Side rails with rollers keep a sewer robot upright. Each rail needs a support near each of its rollers, to pass the push of the pipe's wall into a gear case; 240 a year.

Datum: a cover screw's axis on the gear case's cover; y outward, z up. This M4 screw may be replaced by a longer one. Its hole is countersunk, 9 mm wide at the face; the cover is 11 mm thick, and the case's thread runs from 12.2 to 21.5 mm behind the face. The cover is otherwise flat there, but towards the machine's middle the flat ends 5.5 mm from the screw.

The rail is a channel of 3 mm sheet, open towards the case and leaning 10 degrees. Its web's inner face runs from (56, -16) to (62, 17). From the web's foot the lower flange's inner face runs back to (29.5, -11.5). The inside bend has a 3 mm radius. The flange may be drilled.

A roller takes 700 N, 187 mm from the rail's middle fixing; the support is at 123 mm, so it sees up to 1,100 N inward, square to the leaning web and so 10 degrees upward. Sewage, grit.

The 1,100 N push inward and only 10 degrees upward, so a solid block behind them is stiffer and simpler than a bent bracket. I mill it from 6061 and anodise it black.

It is 30 mm wide. At the cover it stands 23 mm high, and 20.5 mm of its width lie on the flat: 470 mm², less 63 mm² for the old screw's countersink, so 2.7 MPa on average. The push meets the cover 11 mm above the screw, 1 mm inside the foot's top edge. If only the top 2 mm bore, they would see some 26 MPa, which is still little for 6061. The M4's clamp holds the 190 N of lift. The outer end follows the rail's web and lower flange at their 10 degree lean, so the push enters over a full face. A 3.5 mm chamfer at the heel clears the sheet's bend.

The long M4 screw lies in a counterbore whose seat is 35 mm from the cover. That gives a grip of 46 mm with the cover, so an M4x55 goes 7.8 mm into the case's own thread, and no new hole is made in a sealed part. Two M5 threads in the underside, 18 mm apart, take screws through the flange. They pass on each side of the counterbore and only keep the rail seated.

The model, in build123d:

```python
"""Rail stay. It takes a roller's load from the rail's web into the gear case.

The cover's face lies at y = 64, and the cover screw's axis at x = 0, z = -101.
"""

import math
from dataclasses import dataclass, replace
from build123d import *

PITCH = {2: 0.4, 3: 0.5, 4: 0.7, 5: 0.8, 6: 1, 8: 1.25}
CLEARANCE = {2: 2.4, 3: 3.4, 4: 4.5, 5: 5.5, 6: 6.6, 8: 9}
COUNTERBORE = {3: 6, 4: 7.6, 5: 9.5, 6: 11, 8: 14}
X, Y, Z = Vector(1, 0, 0), Vector(0, 1, 0), Vector(0, 0, 1)
BOTH = (-1, 1)
ROLL_ANGLE, ARM_ANGLE, HEAD_LEAN = 31, 15.5, 2
AXLE_Z = -17
LIFT_AT = (-365, -37)
ARM_L = 255
MODULE = 2
BIG = 44
SMALL = 20
DROP, SWING = MODULE * (BIG + SMALL), 3 * MODULE * SMALL
SWING_ANGLE = 31
WHEEL_D = 104
AXIS_Z = WHEEL_D / 2 + SWING * math.cos(math.radians(SWING_ANGLE)) + DROP - AXLE_Z
CASE_FACE = 64
CASE_LEDGE = 53
RAIL_AT, RAIL_LEAN, RAIL_H, RAIL_W, SHEET_T = (126, -101), 10, 40, 30, 3
ROLLER_IN = 15
STAY_W, STAY_TOP, STAY_FOOT = 30, -89, -112                                # behind the rails


def sin(degrees):
    return math.sin(math.radians(degrees))


def cos(degrees):
    return math.cos(math.radians(degrees))


def outline(points):
    """A closed sketch through (u, v) or (u, v, corner)."""
    corners = []
    for k, point in enumerate(points):
        here, size = Vector(point[:2]), point[2] if len(point) > 2 else 0
        back, on = ((Vector(points[(k + n) % len(points)][:2]) - here).normalized() for n in BOTH)
        half = back.get_angle(on) / 2
        leg = size * cos(half) / sin(half) if size > 0 else -size
        crown = here + (back + on).normalized() * (size / sin(half) - size) if size > 0 else None
        corners.append((here + back * leg, crown, here + on * leg))
    edges = []
    for (start, crown, end), following in zip(corners, corners[1:] + corners[:1]):
        if (end - start).length > 1e-6:
            edges.append(Edge.make_three_point_arc(start, crown, end) if crown is not None else Edge.make_line(start, end))
        if (following[0] - end).length > 1e-6:
            edges.append(Edge.make_line(end, following[0]))
    face = Face(Wire(edges))
    return face if face.normal_at().Z > 0 else -face


def across(axis, at):
    """The sketch plane across an axis: (y, z) for X, (x, z) for Y, (x, y) for Z."""
    return Plane(axis * at, x_dir=Y if axis == X else X, z_dir=-Y if axis == Y else axis)


def pad(sketch, axis, start, end, mode=Mode.ADD):
    faces = sketch if isinstance(sketch, list) else sketch.faces()
    extrude([across(axis, start) * face for face in faces], end - start, dir=axis, mode=mode)


def half_section(profile, way, through):
    radial = Y if abs(way.X) > 0.9 else X - way * way.X
    return Plane(through, x_dir=radial, z_dir=radial.cross(way)) * outline([(d / 2, *rest) for d, *rest in profile])


def holes(points, way, profile):
    """Holes of one profile of (diameter, depth), sunk along a way."""
    closed = [(0, profile[0][1]), *profile] + ([(0, profile[-1][1])] if profile[-1][0] else [])
    add([Solid.revolve(half_section(closed, way, at), 360, Axis(at, way)) for at in points], mode=Mode.SUBTRACT)


def point(d, depth):
    """The end of a hole that a 140 degree drill leaves."""
    return [(d, depth), (0, depth + d / 2 * sin(20) / cos(20))]


def drill(points, way, d, depth, blind=False):
    holes(points, way, [(d, 0)] + (point(d, depth) if blind else [(d, depth)]))


def tap(points, way, d, depth, pitch=None):
    pitch = pitch or PITCH[d]
    core = round(d - pitch, 1)
    holes(points, way, [(d, 0), (d, depth), (core, depth), *point(core, depth + 2 * pitch)])


@dataclass
class Screws:
    """Like screws: where their heads bear, the way of their shanks, and how thick the work is that they clamp."""
    kind: str
    d: int
    length: int
    grip: float
    way: Vector
    points: list
    sealed: bool = False       # on a sealing ring

    @property
    def name(self):
        return f"{self.kind} screw M{self.d}x{self.length}"

    @property
    def mouths(self):
        return [Vector(at) + self.way * self.grip for at in self.points]

    @property
    def tap_depth(self):
        return math.ceil(2 * (self.length - self.grip + 1.5 * PITCH[self.d])) / 2

    def clear(self, sunk=0):
        wide, head = CLEARANCE[self.d], 2.24 * self.d
        mouth = [(COUNTERBORE[self.d], -sunk), (COUNTERBORE[self.d], 0), (wide, 0)] if sunk else [(wide, 0)]
        holes(self.points, self.way, ([(head, 0), (wide, (head - wide) / 2)] if self.kind == "Countersunk" else mouth) + [(wide, self.grip)])

    def tap(self):
        tap(self.mouths, self.way, self.d, self.tap_depth)

    def tap_through(self, depth):
        drill(self.mouths, self.way, self.d, depth)

    def threads(self, depth, frame=Location()):
        """The tapped holes of a bought unit that is drawn in that frame."""
        ends = [[tuple((frame.inverse() * Pos(at + self.way * deep)).position) for deep in (0, depth)] for at in self.mouths]
        return [{"male": False, "d": self.d, "pitch": PITCH[self.d], "from": a, "to": b} for a, b in ends]


CASE_COVER_SCREWS = Screws("Countersunk", 4, 20, CASE_FACE - CASE_LEDGE, -Y, [(x * 44, CASE_FACE, z * 20 - DROP / 2) for x in BOTH for z in BOTH])
STAY_X, _, STAY_Z = CASE_COVER_SCREWS.points[2]                                                                         # a rail stay shares this hole
STAY_SCREW = Screws("Cap", 4, 55, 46, -Y, [(0, CASE_LEDGE + 46, AXLE_Z + STAY_Z)])
STAY_RAIL_SCREWS = Screws("Button", 5, 12, SHEET_T, Z, [(x * 9, -ROLLER_IN - 3, -RAIL_H / 2) for x in BOTH])
BODY = Pos(0, 0, AXIS_Z)
ROLL = BODY * Rot(ROLL_ANGLE, 0, 0)
ARM = ROLL * Pos(LIFT_AT[0], 0, LIFT_AT[1]) * Rot(0, ARM_ANGLE, 0)
HEAD = ARM * Pos(-ARM_L, 0, 0) * Rot(0, HEAD_LEAN - ARM_ANGLE, 0)
RAIL = Pos(0, *RAIL_AT) * Rot(-RAIL_LEAN, 0, 0)


def seen(frame, screws):
    """The same screws or dowels, from the frame that holds theirs."""
    moved = {"way": (frame * Pos(screws.way)).position - frame.position, "points": [(frame * Pos(at)).position for at in screws.points]}
    return replace(screws, **moved)


def head(*points):
    return "head", HEAD, *points


inside = SHEET_T - RAIL_H / 2
edge, heel, tip = (tuple((RAIL * Pos(0, y, z)).position)[1:] for y, z in ((-RAIL_W - 2, inside), (-SHEET_T, inside), (-SHEET_T, 10)))
with BuildPart() as stay:
    pad(outline([(CASE_FACE, STAY_FOOT), edge, (*heel, -3.5), (*tip, -2), (CASE_FACE, STAY_TOP)]), X, -STAY_W / 2, STAY_W / 2)
    STAY_SCREW.clear(sunk=30)
    seen(RAIL, STAY_RAIL_SCREWS).tap()

result = stay.part
```
